- Turns a drive's torque into the push of a tie rod that moves a robot's foot. Each robot has four such drives, two per leg, facing inward and outward; 120 cranks a year.
- Datum: the drive's mounting face, on its axis; z outward.
- Drive output: a 32 mm flange that ends at z 7, with six M3 screws on an 18 mm circle and a 2 mm dowel on the same circle. The flange centres what it drives.
- The fixed plate round the drive ends at z 5 and is 54 mm across.
- Rod end: ball centre 42 mm from the axis at z -4.5, ball with spacers 16 mm wide, held by an M6 screw.
- Peak torque 18.5 N m, both ways, with shocks from running.

At 42 mm the rod takes 18.5 / 0.042 = 440 N. The ball lies beside the drive, so the rod also twists the arm. I mill the crank from 7075-T6, from both sides.

It is a plate 6.5 mm thick, from z 6 to 12.5, tapering from a 46 mm disc to a 14 mm end. The thickness is a sum: 1 mm of pilot on the flange, a 2.5 mm web under the screw heads, and a 3 mm recess that sinks them. The twist is 440 x 13.75 = 6 N m. On the 25 x 6.5 mm section 30 mm out that gives about 20 MPa.

A boss, 12 mm across and 2.5 high, reaches back to the ball's spacer at z 3.5. It also lengthens the M6 thread to 9 mm.

The dowel stands in a radial slot, so it only clocks the crank and the pilot centres it. The outline is symmetrical about the arm, and one piece serves all four drives.

CAD program (CadQuery, mm):

```python
"""Ankle crank."""

import math
import cadquery as cq

CLEARANCE = {2: 2.2, 2.5: 2.9, 3: 3.4, 4: 4.5, 5: 5.5, 6: 6.6}
HEAD = {2: 3.8, 2.5: 4.5, 3: 5.5, 4: 7, 5: 8.5}  # ISO 4762
LEAD_IN = 0.3
DOWEL_FIT = 0.02
DOWEL_SLOT = (0.5, 2.5)  # the pilot centres a driven link and the output's dowel only clocks it, in a radial slot: room each way, depth
RUNNING_GAP = 1  # between two links at a joint

# the small actuator
rollers = 32.7  # the output bearing's rollers' circle
plate = 5
screw, circle, dowel = 3, 18, 2  # screw, screw circle, dowel
recess = circle + HEAD[screw] + 1  # round the output screws' heads
flange_d = math.floor(rollers - 0.5)
z_link = plate + RUNNING_GAP  # the near face of the driven link
z_face = z_link + 1  # the output flange ends in that link's pilot

WEB = 2.5  # of a link, under the heads of the output screws
CRANK = 42
CRANK_T, CRANK_BOSS = 6.5, 2.5
HUB_R, TIP_R = 23, 7


def hull(r0, r1, length):
    """The outline of a belt round a circle at the origin and another along x."""
    c = (r0 - r1) / length
    s = math.sqrt(1 - c**2)
    return (
        cq.Workplane("XY", origin=(0, 0, z_link))
        .moveTo(r0 * c, -r0 * s)
        .lineTo(length + r1 * c, -r1 * s)
        .threePointArc((length + r1, 0), (length + r1 * c, r1 * s))
        .lineTo(r0 * c, r0 * s)
        .threePointArc((-r0, 0), (r0 * c, -r0 * s))
        .close()
    )


crank = hull(HUB_R, TIP_R, CRANK).extrude(CRANK_T)
boss = cq.Workplane("XY", origin=(CRANK, 0, z_link - CRANK_BOSS)).circle(12 / 2).extrude(CRANK_BOSS)

# Where an actuator drives a link: the pilot, six screws with a recess for their heads, and the dowel's slot.
r, (play, depth) = flange_d / 2, DOWEL_SLOT
pilot = (
    cq.Workplane("XZ")
    .polyline([(0, z_link), (r + LEAD_IN, z_link), (r, z_link + LEAD_IN), (r, z_face), (0, z_face)])
    .close()
    .revolve(360, (0, 0), (0, 1))
)
face = cq.Workplane("XY", origin=(0, 0, z_face))
screws = face.polarArray(circle / 2, 30, 360, 6).circle(CLEARANCE[screw] / 2).extrude(WEB)
slot_w = dowel + DOWEL_FIT
slot = face.center(circle / 2, 0).slot2D(2 * play + slot_w, slot_w).extrude(depth)
heads = cq.Workplane("XY", origin=(0, 0, z_face + WEB)).circle(recess / 2).extrude(4)
pin = cq.Workplane("XY", origin=(CRANK, 0, 0)).circle(6 / 2).extrude(20)

result = crank.union(boss).cut(pilot).cut(screws).cut(slot).cut(heads).cut(pin)
```
